The drawer of a small side table is stopped, when open, by a wooden catch on its back. The catch needs something under the table's top to run against: this part, 200 a year. Distances are back from the drawer's shut front face, and down from the top's underside.

- The top is solid wood, with its grain fore and aft, and moves with the seasons.
- A cross rail 10 mm thick lies against the top and ends at 60 mm.
- The catch is 12 mm wide, on the centreline. Its front face is at 464.5 mm when the drawer is shut, and its tip is 4 mm down.
- The drawer should stop after 280 to 285 mm.
- The drawer's back passes beneath, 13 mm down over a width of 36 mm.
- A jerk puts 150 N on the part, towards the front.
- Nobody sees it in use.

Where the drawer stops fixes the rear end of the block: 464.5 - 282.5 = 182 mm. I let the block run forward from there to the cross rail, 122 mm in all, so that a jerk pushes it against the rail as well as along its glue.

It is 10 mm thick, level with the rail. The catch then overlaps it by 6 mm, and the drawer's back passes 3 mm below. At 30 mm wide it covers the catch and stays within the low part of the back.

The block is mahogany with its grain fore and aft, like the top's, so the two move together and the glue isn't strained. The glued face is 30 x 122 = 3,660 mm², and 150 N on it is 0.04 MPa. One countersunk screw in the middle clamps it while the glue sets. A sawn strip, drilled in a jig, is all it needs.

CAD program (FreeCAD, mm):

```python
"""Stop block. It is glued and screwed under the top at z = 0, with its grain along the top's.
The origin is the middle of the glued face, 121 mm back from the drawer's shut front face."""

import FreeCAD as App
import Part
from FreeCAD import Vector

RAIL_T = 10
STOP_W, STOP_L = 30, 122  # keeps over a third of the drawer on its runners
TOP_SCREW = (3.5, 25, 4, 2.5)

block = Part.makeBox(STOP_W, STOP_L, RAIL_T, Vector(-STOP_W / 2, -STOP_L / 2, -RAIL_T))

hole_r = TOP_SCREW[2] / 2
head_r = TOP_SCREW[0]
hole = Part.makeCylinder(hole_r, RAIL_T, Vector(0, 0, -RAIL_T))
countersink = Part.makeCone(head_r, hole_r, head_r - hole_r, Vector(0, 0, -RAIL_T))
block = block.cut(hole).cut(countersink)

result = block
Part.show(result)
```
